An upright X-ray detector rides up and down this column, with a counterweight inside. From the column's axis, with x away from the patient, the carriage's rollers run at x = 25 mm and the counterweight's at x = -55 mm; both sets are 32 mm across and 14 mm wide, on blocks 195 mm wide. On both sides, arms reach the carriage through spacers 20 mm thick and 170 mm high, whose centres travel from 235 to 1,720 mm above the column's foot. The detector's leads pass out on one side with them, up to 65 mm below the spacer. Four M8 rods at x = ±110, y = ±100 mm clamp the column between its foot and a head plate 2,110 mm higher. People lean on the detector with 300 N. Fitters must reach the inside near both ends, and a 22 mm stop button goes in the back. Production is 400 a year.

Two sets of rollers need straight guides over two metres. An extrusion in 6063 brings them along: ribs inside the 6 mm wall form channels 32.8 mm wide, which leave the 32 mm rollers 0.8 mm of play. An extruder holds such a gap in so large a section to ±0.3 mm at best, and the slot then parts the two ribs of the carriage's channel, so with a play of only 0.3 mm some columns would pinch their rollers. With 0.8 mm, that tolerance still leaves 0.5 mm for what the parted ribs may move. At 400 columns a year, extruding the guides with the column saves bolting in and aligning separate rails. The outside is 260 x 240 mm with 45 mm corners, and 10 mm bores in the corners take the tie rods.

A lean of 300 N near the top bends the column with about 540 N m at its foot. The slots part the section into a front and a back half, so its full depth does not count. But even the back half alone, at the lower opening, has a section modulus of some 35 cm³ and would bear 15 MPa, little for 6063-T6, which yields at 170 MPa.

The router cuts a slot 24 mm wide in each side, 2 mm clear of the spacers on either hand and narrower than the channel, so the rollers keep their ribs. The slots start 20 mm above the foot, which leaves the leads room under the lowered spacers, and end 1,805 mm above it, where the spacers stop at the top of their travel. Two openings of 144 x 320 mm in the back give access near the ends, with M4 threads for their lids.

The part in CadQuery (millimetres):

```python
"""Stand column."""

import cadquery as cq

BUTTON_HOLE = 22.5  # IEC 60947-5-1
GUIDE_ROLLER = (32, 14, 12, 14, 1)
MAST_D = 260
MAST_W = 240
MAST_R = 45
MAST_WALL = 6
MAST_Z = 105
MAST_TOP = 2215
MAST_H = MAST_TOP - MAST_Z
MAST_PORTS = [(x, y) for x in (-110, 110) for y in (-100, 100)]
HATCHES_Z, HATCH_W, HATCH_H = (190, MAST_H - 190), 144, 320
HATCH_SCREWS = [(y, z) for y in (-55, 55) for z in (-169, 169)]
STAND_STOP = (35, 1300)
SLOT_X, SLOT_W, SLOT_Z, WEIGHT_X = 25, 24, (125, 1910), -55
RIB_H = 14
RIB_W = 8
RIB_TIP = MAST_W / 2 - MAST_WALL - RIB_H
CORNER = 42


def mast_cavity():
    """The inside of the mast, with its corners cut off to leave room for the ports."""
    narrow_x = CORNER - (MAST_D / 2 - MAST_WALL)
    return (
        cq.Workplane("XY")
        .rect(MAST_D - 2 * MAST_WALL, MAST_W - 2 * MAST_WALL)
        .extrude(MAST_H)
        .edges("|Z")
        .chamfer(CORNER)
        .edges("|Z")
        .filter(lambda e: abs(e.Center().x - narrow_x) > 0.1)
        .fillet(4)
        .edges("|Z")
        .filter(lambda e: abs(e.Center().x - narrow_x) < 0.1)
        .fillet(2)
    )


def mast_ribs():
    """Ribs of the two roller channels on the +Y wall, rooted in the wall."""
    gap = GUIDE_ROLLER[0] / 2 + 0.4  # play at each side, for the extrusion's tolerance and the parted ribs
    height = RIB_H + MAST_WALL / 2
    return (
        cq.Workplane("XY")
        .pushPoints([
            (middle + side * (gap + RIB_W / 2), RIB_TIP + height / 2)
            for middle in (SLOT_X, WEIGHT_X)
            for side in (-1, 1)
        ])
        .rect(RIB_W, height)
        .extrude(MAST_H)
        .edges("|Z and <Y")
        .fillet(1)
    )


# Two pairs of roller channels, and ports for the tie rods in the corners
ribs = mast_ribs()
ports = cq.Workplane("XY").pushPoints(MAST_PORTS).circle(5).extrude(MAST_H)
column = (
    cq.Workplane("XY")
    .rect(MAST_D, MAST_W)
    .extrude(MAST_H)
    .edges("|Z")
    .fillet(MAST_R)
    .cut(mast_cavity())
    .union(ribs)
    .union(ribs.mirror("XZ"))
    .cut(ports)
)

mast_slot = (
    cq.Workplane("XY")
    .box(SLOT_W, MAST_W, SLOT_Z[1] - SLOT_Z[0])
    .edges("|Y")
    .fillet(4.5)
    .translate((SLOT_X, 0, sum(SLOT_Z) / 2 - MAST_Z))
)
column = column.cut(mast_slot)

front = cq.Workplane("YZ", origin=(MAST_D / 2, 0, 0))
hatch_openings = (
    front.pushPoints([(0, z) for z in HATCHES_Z])
    .rect(HATCH_W, HATCH_H)
    .extrude(-(MAST_WALL + 2))
    .edges("|X")
    .fillet(12)
)
column = (
    column.cut(hatch_openings)
    .copyWorkplane(front)
    .pushPoints([(y, z + up) for z in HATCHES_Z for y, up in HATCH_SCREWS])
    .hole(4, MAST_WALL)
    .copyWorkplane(front)
    .pushPoints([STAND_STOP])
    .hole(BUTTON_HOLE, MAST_WALL)
)

result = column
```
